This is the magnet body of a spring-applied holding brake. Datum: its front pole face. Distances run rearward; angles run anticlockwise from the right, seen from the rear.

- Front: steel armature, 78 across, 0.2 away. Six springs, 5 across, 43 N each at 11.7 long, on a 69 circle from 0°. Three M3 screws on a 72 circle from 30°, reaching 6.2 in.
- Coil bobbin: 42.2 bore, 59.6 outside, 13.5 long; its 7.4 wide socket lug points up to the rim.
- Rear: shield face at 19, with a collar of 72 bore standing 5 forward. Three M3 screws from behind on a 66 circle from 15°, reaching 6 in. A 32 mm bearing stands 1 proud of that face.
- Centre: the shaft, 17 across, turns freely.
- Housing bore: 80.

The coil must beat the springs at 120 °C. 20,000 a year.

The body must carry flux and hold a groove, six pockets and a slot. All of them open toward the pole face, so it can be pressed from iron powder in one stroke; only the threads are drilled and tapped, and the pole face is ground.

It is 78 across and 19 long. The coil's groove runs from 42 to 60, 14 deep, which sinks the bobbin 0.5 below the face and leaves 5 mm of iron behind. Inside it, the pole from 22 to 42 has 1,005 mm².

Spring pockets are 5.3 wide and 11.5 deep, so with the 0.2 gap each spring is 11.7 long. They lie in the middle of the outer pole, with 1.85 mm of wall on each side. An 8 mm slot lets the socket out at the top.

The rear steps down to 71.8 to enter the shield's collar, and a recess 34 across and 1.5 deep clears the bearing. An estimated pull of 450 N against 258 from the springs is still to be tested.

The part in build123d (millimetres):

```python
"""Brake body."""

import math
from build123d import *

TAP = {3: 2.5, 4: 3.3, 5: 4.2}
LEAD_IN = 0.5
SPIGOT_L = 5
SPIGOT_BORE = 72
BRAKE_D = 78
BRAKE_BORE = 22
BRAKE_L = 19
BRAKE_PILOT_D, BRAKE_PILOT_L, BRAKE_RECESS_D, BRAKE_RECESS = SPIGOT_BORE - 0.2, SPIGOT_L + 0.3, 34, 1.5
COIL_BORE = 42
COIL_D = 60
COIL_DEPTH = 14
BRAKE_CIRCLE = 72
BRAKE_ANGLE = 30
MOUNT_CIRCLE = 66
MOUNT_ANGLE = 15
BRAKE_THREAD = 7.5
BRAKE_DRILL = 9
BRAKE_SLOT_W = 8
SPRINGS, SPRING_CIRCLE, SPRING_POCKET_D, POCKET_DEPTH = 6, 69, 5.3, 11.5
PUNCH_LAND = 0.2  # a flat beside each pressed chamfer


def polar(radius, angle):
    return radius * math.cos(math.radians(angle)), radius * math.sin(math.radians(angle))


def circle_of(radius, count, first=0):
    return [polar(radius, first + 360 * k / count) for k in range(count)]


BRAKE_SCREWS = circle_of(BRAKE_CIRCLE / 2, 3, BRAKE_ANGLE)
MOUNT_SCREWS = circle_of(MOUNT_CIRCLE / 2, 3, MOUNT_ANGLE)
BRAKE_SPRINGS = circle_of(SPRING_CIRCLE / 2, SPRINGS)
UPWARD = (Align.CENTER, Align.MIN)


def revolved(profile):
    """A solid of revolution about z from (diameter, z) points."""
    with BuildPart() as part:
        with BuildSketch(Plane.XZ):
            Polygon(*[(d / 2, z) for d, z in profile], align=None)
        revolve(axis=Axis.Z)
    return part.part


def ring(outside, bore, length):
    with BuildPart() as part:
        with BuildSketch():
            Circle(outside / 2)
            Circle(bore / 2, mode=Mode.SUBTRACT)
        extrude(amount=length)
    return part.part


def tapped(size, thread, depth):
    """A blind tapped hole down from z = 0."""
    return revolved([(0, 0), (size, 0), (size, -thread), (TAP[size], -thread), (TAP[size], -depth), (0, -depth - 0.3 * TAP[size])])


def brake_pockets():
    """The springs' pockets, and a slot from the coil's groove to the rim, in which the socket lies."""
    with BuildSketch() as pockets:
        with Locations(*BRAKE_SPRINGS):
            Circle(SPRING_POCKET_D / 2)
        Rectangle(BRAKE_SLOT_W, BRAKE_D, align=UPWARD)
        Circle(COIL_D / 2, mode=Mode.SUBTRACT)
    return pockets.sketch


def brake_pressing():
    step, land = BRAKE_L - BRAKE_PILOT_L, BRAKE_PILOT_D - 2 * PUNCH_LAND
    with BuildPart() as part:
        add(revolved([(BRAKE_BORE, 0), (BRAKE_D, 0), (BRAKE_D, step), (BRAKE_PILOT_D, step), (BRAKE_PILOT_D, BRAKE_L - LEAD_IN), (land, BRAKE_L - LEAD_IN), (land - 2 * LEAD_IN, BRAKE_L),
                      (BRAKE_RECESS_D, BRAKE_L), (BRAKE_RECESS_D - 0.6, BRAKE_L - BRAKE_RECESS), (BRAKE_BORE, BRAKE_L - BRAKE_RECESS)]))
        add(ring(COIL_D, COIL_BORE, COIL_DEPTH), mode=Mode.SUBTRACT)
        extrude(brake_pockets(), amount=POCKET_DEPTH, mode=Mode.SUBTRACT)
    return part.part


with BuildPart() as part:
    add(brake_pressing())
    for places, z, way in ((BRAKE_SCREWS, 0, 180), (MOUNT_SCREWS, BRAKE_L, 0)):
        with Locations(*[(x, y, z) for x, y in places]):
            add(tapped(3, BRAKE_THREAD, BRAKE_DRILL), rotation=(way, 0, 0), mode=Mode.SUBTRACT)

result = part.part
```
